- Covers a square exhaust fan on a cabinet roof, sheds drips and turns the outgoing air downward.
- Datum: centre of its underside, mm. It rests on four M4 insert heads, 8 diameter, at (±150, ±150), under pan-head screws with 9 mm sealing washers. The plastic body holding them grows 0.07 per metre and °C.
- Below: the body's rim, 378 square, down to -9.8. Air slots run from there to -61, where the wall is 162 from the centre.
- A foam seal on the underside pushes up with 210 N. Two rails along the fan's carrier lie at -1.8, 65 either side of the middle.
- Fitters press on it with 200 N.
- M4 earth stud at the underside's centre; a 20 x 60 label on one side.
- Limits: 480 square, 2.5 kg.
- RAL 7035, splashes, -10 to +55 °C. 4,000 a year.

Folded DC01 steel needs no mould of its own, takes RAL 7035 powder coat and can be earthed through a welded stud. At 1.21 mm the hood weighs 1.9 kg; at 2 mm it would be 3.2 kg, over the limit. The thin top bends under a fitter's push, but the rails 1.8 mm below catch it.

Four skirts, 31.5 mm long, slope at 45° to a width of 436 mm, 29 mm beyond the body's rim on each side. They turn the air down without closing off the slots. Even the slots' lowest edge is sheltered from drops falling up to about 55° off vertical. The skirts also have room for the label.

The corners are mitred to a 0.2 mm seam at the inner face and left unwelded, as they lie outside the seal.

The screw holes are 5.5 mm. Warming by 35 °C moves each post about 0.3 mm against the steel along each side, and the holes give 0.75 mm.

CAD program (build123d, mm):

```python
"""Hood."""

from math import cos, radians, sin, tan
from build123d import *

HEIGHT = 101
HOOD_W, HOOD_TOP_W, SKIRT_ANGLE = 436, 390, 45
HOOD_T = HOOD_R = 1.21  # 18 gauge, bent at one thickness
SEAM, TIP_R = 0.2, 1
SCREW_PITCH, HOOD_HOLE = 300, 5.5  # the holes allow for shrinkage and warming of the base
CEILING = HEIGHT - HOOD_T
SKIRT_A = radians(SKIRT_ANGLE)
HOOD_FLAT = HOOD_TOP_W / 2 - (HOOD_R + HOOD_T) * tan(SKIRT_A / 2)
SKIRT_X = HOOD_FLAT + (HOOD_R + HOOD_T) * sin(SKIRT_A)
SKIRT_Z = HEIGHT - (HOOD_R + HOOD_T) * (1 - cos(SKIRT_A))
SKIRT_L = (HOOD_W / 2 - SKIRT_X) / cos(SKIRT_A)
SKIRT_ROOT = HOOD_FLAT + (HOOD_R - SEAM) * sin(SKIRT_A)
SKIRT_TIP = SKIRT_ROOT + SKIRT_L * cos(SKIRT_A)
ON_SKIRT = Pos(SKIRT_X, 0, SKIRT_Z) * Rot(0, SKIRT_ANGLE, 0)


def grid(dx, dy, nx=2, ny=2):
    return [(p.position.X, p.position.Y) for p in GridLocations(dx, dy, nx, ny)]


POSTS = grid(SCREW_PITCH, SCREW_PITCH)
SIDES = [Rot(0, 0, 90 * k) for k in range(4)]

with BuildPart() as skirt:
    with BuildSketch(ON_SKIRT) as flap:
        Polygon((0, -SKIRT_ROOT), (SKIRT_L, -SKIRT_TIP), (SKIRT_L, SKIRT_TIP), (0, SKIRT_ROOT), align=None)
        fillet(flap.vertices().group_by(Axis.X)[-1], TIP_R)
    extrude(amount=-HOOD_T)
    with BuildSketch(Plane.YZ.offset(HOOD_FLAT)), Locations((0, HEIGHT - HOOD_T / 2)):
        Rectangle(2 * HOOD_FLAT, HOOD_T)
    revolve(axis=Axis((HOOD_FLAT, 0, CEILING - HOOD_R), (0, 1, 0)), revolution_arc=SKIRT_ANGLE)
with BuildPart() as hood:
    with BuildSketch():
        Rectangle(2 * HOOD_FLAT, 2 * HOOD_FLAT)
        with Locations(POSTS):
            Circle(HOOD_HOLE / 2, mode=Mode.SUBTRACT)
    extrude(amount=HOOD_T)
    with Locations((0, 0, -CEILING)), Locations(SIDES):
        add(skirt.part)

result = hood.part
```
